Inside a small optical iris, a turning aluminium ring must be kept on its ledge and braked lightly, so that it stays where a finger leaves it. One part does both jobs. It goes in through a 47.1 mm mouth and sits in a groove 47.7 mm across and 0.7 mm wide; with the groove's roof as datum, the turning ring's crowned top lies 0.6 mm below, highest at 45.25 mm diameter, on a rim of 43.5 mm bore. The push on that ring should be 2 to 3.5 N, even if the room varies by 0.1 mm. It runs dry at -20 to 80 °C, must come out again with a pick for cleaning, and is needed 5,000 times a year.

A flat ring thin enough to fit would rattle, and one that filled the 0.6 mm would jam or brake unevenly. So this is a split wave spring, blanked from 0.3 mm hard steel strip and bent over five radial creases. Three troughs bear on the turning ring; two crests and both ends bear on the groove's roof. The waves are 0.3 mm high as fitted. They are creased higher when free, for an estimated 2.6 N that is still to be tested.

The free diameter is 47.9 mm, so the ring springs out against the 47.7 mm groove. Squeezing it evenly to 47.1 mm strains its 2.2 mm width by 1.1 × (1/22.45 − 1/22.85), or 0.09%. It also closes the gap by 2.5 mm, and the 20 degree gap has about 8 mm.

A notch in the outer edge near one end gives the pick a hold inside the mouth.

The model, in FreeCAD:

```python
"""Snap ring. A wave spring: its troughs bear on the drive ring, its crests and both ends on the groove's roof.

The ring is drawn with z = 0 lying 0.45 mm below that roof; SEAT_Z and GROOVE_TOP are heights above the housing's back.
"""

from math import radians, tan

import FreeCAD as App
import Part
from FreeCAD import Vector

MOUTH_D = 47.1
SEAT_Z = 1.7
GROOVE_D = 47.7
GROOVE_TOP = 5.2
RING_D = MOUTH_D - 0.1  # runs dry in the mouth, so that nothing creeps onto the blades
RIM_BORE = 43.5
RING_H = 2.9
CROWN_AT = (RING_D + RIM_BORE) / 4
SNAP_BORE, SNAP_T = RIM_BORE, 0.3
SNAP_D = GROOVE_D + 0.2  # drawn at its free size; fitted, it is sprung in against the groove's floor
SNAP_GAP = 20
SNAP_CORNER = 0.2
NOTCH_W, NOTCH_R, NOTCH_AT = 1.2, 23.5, 23  # for a pick; degrees from the middle of the gap
WAVES = 3  # shallow, between the drive ring and the groove's roof
WAVE_H = GROOVE_TOP - SEAT_Z - RING_H - SNAP_T  # as fitted; drawn as flat facets
WAVE_SLOPE = WAVE_H / (CROWN_AT + GROOVE_D / 2)  # of the radial creases, up and down in turn

Z = Vector(0, 0, 1)


def snap_ring_outline(h):
    """The flat ring, its gap on +x, from -h to h."""
    base = Vector(0, 0, -h)
    outline = Part.makeCylinder(SNAP_D / 2, 2 * h, base)
    outline = outline.cut(Part.makeCylinder(SNAP_BORE / 2, 2 * h, base))

    half_gap = SNAP_D * tan(radians(SNAP_GAP / 2))
    corners = [Vector(0, 0, -h), Vector(SNAP_D, -half_gap, -h), Vector(SNAP_D, half_gap, -h)]
    gap = Part.Face(Part.makePolygon(corners + corners[:1])).extrude(Z * (2 * h))
    outline = outline.cut(gap)

    notch = Part.makeCylinder(NOTCH_W / 2, 2 * h, Vector(NOTCH_R, 0, -h))
    notch = notch.fuse(Part.makeBox(NOTCH_W, NOTCH_W, 2 * h, Vector(NOTCH_R, -NOTCH_W / 2, -h)))
    outline = outline.cut(notch.rotated(Vector(0, 0, 0), Z, NOTCH_AT))

    # the upright edges are the ones centred on z = 0
    ends = [
        e
        for e in outline.Edges
        if abs(e.CenterOfMass.z) < 1e-6 and e.CenterOfMass.x > 0 and abs(e.CenterOfMass.y) < half_gap / 2
    ]
    return outline.makeFillet(SNAP_CORNER, ends)


def crease(k):
    """The way that crease k of the snap ring points from the axis; 0 falls in the gap."""
    return App.Rotation(Z, k * 180 / WAVES).multVec(Vector(1, 0, WAVE_SLOPE * (-1) ** k))


facets = []
for k in range(2 * WAVES):
    centre = Vector(0, 0, 0)
    facet = Part.makePolygon([centre, crease(k) * SNAP_D, crease(k + 1) * SNAP_D, centre])
    facets.append(Part.Face(facet).extrude(Z * SNAP_T))
ring = facets[0].multiFuse(facets[1:])
ring = ring.common(snap_ring_outline(SNAP_T + WAVE_H))

result = ring
Part.show(result)
```
